- Carries one leg of a bicycle brake's return spring on the end of an adjusting screw, and keeps steel from rubbing on steel.
- Datum: the screw's flange, 5.6 mm across, with a pin 2.5 mm in diameter and 1.6 mm long on its axis.
- The leg is 1.9 mm wire crossing the axis. Its near side passes 3.7 mm above the flange at a point 2.6 mm off the axis, on the side away from the spring's coil.
- From there the wire climbs toward the coil, 20 degrees out of square with the brake open and 11 degrees on the rim.
- Push: about 30 N on the rim, 60 N fully closed, with the wire sliding. Only this push holds the piece in place.
- The screw turns; the cap must not.
- Grit and water; 100,000 a year.

Acetal slides well on plated wire and needs no grease. At 60 N, strength is no concern.

The cap is a round-nosed post, 5.6 mm across like the flange and 6 mm long. A fork 2.2 mm wide takes the wire. Its cheeks keep the leg in and, through the leg, keep the cap from turning with the screw.

The fork's floor slopes 10 degrees less than the open wire. The leg therefore bears on the edge away from the coil, and only comes to lie nearly flat when the pads reach the rim. That keeps the spring's lever long and steady over the working swing.

The hole is 2.7 mm wide and 1.8 mm deep, so the cap seats on the flange and not on the pin's tip. Everything opens along the axis, so a plain two-part mould with a core pin makes it.

The model, in CadQuery:

```python
"""Spring cap."""

from math import cos, radians, sin, tan
import cadquery as cq

OPEN = 7.5
POST_Y = -18.5
WIRE, COIL_R, BRIDGE_R, BRIDGE_ANGLE, BRIDGE_L = 1.9, 5, 6, 35, 15.5
LEFT_ANGLE = 62
POST_D = 5.6
FORK_W = 2.2
CAP_X = 26.4
CAP_L = 6
FORK_LEAN = 10
CAP_HOLE_D = 2.7
CAP_HOLE_L = 1.8


def spring_leg():
    """A point on the bearing side of the left leg, at its root, from the bolt with the arm open."""
    leg, bridge = radians(LEFT_ANGLE + OPEN), radians(BRIDGE_ANGLE + OPEN)
    reach = COIL_R + WIRE / 2
    x = -reach * sin(leg) - BRIDGE_L * cos(bridge) - (BRIDGE_R - COIL_R) * sin(bridge)
    y = reach * cos(leg) - BRIDGE_L * sin(bridge) + (BRIDGE_R - COIL_R) * cos(bridge)
    return x, y


def forked_nose(x, length):
    """A round-nosed post, forked across its end. The floor falls away toward the coil, so the spring's leg bears on its far edge."""
    shoulder = (POST_D / 2 - 0.1, length - 3.5)
    tip = (POST_D / 2 - 0.7, length)
    profile = (
        cq.Sketch()
        .polygon([(0, 0), (POST_D / 2, 0), shoulder, tip, (0, length), (0, 0)])
        .vertices(cq.selectors.NearestToPointSelector((*shoulder, 0)))
        .fillet(8)
        .reset()
        .vertices(cq.selectors.NearestToPointSelector((*tip, 0)))
        .fillet(1.2)
        .reset()
    )
    nose = cq.Workplane("XZ").placeSketch(profile).revolve(360, (0, 0, 0), (0, 1, 0))

    # the post's z runs along the arm's x, and its x along the arm's y
    leg_x, leg_y = spring_leg()
    edge_x = -(POST_D / 2 - 0.2)
    edge_z = leg_x + x + (edge_x - (leg_y - POST_Y)) / tan(radians(LEFT_ANGLE + OPEN))
    fork = (
        cq.Workplane("XY")
        .box(60, FORK_W, 10, centered=(True, True, False))
        .rotate((0, 0, 0), (0, 1, 0), LEFT_ANGLE + OPEN + FORK_LEAN - 90)
        .translate((edge_x, 0, edge_z))
    )
    return nose.cut(fork)


hole = cq.Workplane("XY").circle(CAP_HOLE_D / 2).extrude(CAP_HOLE_L)
cap = forked_nose(CAP_X, CAP_L).cut(hole)

result = cap
```
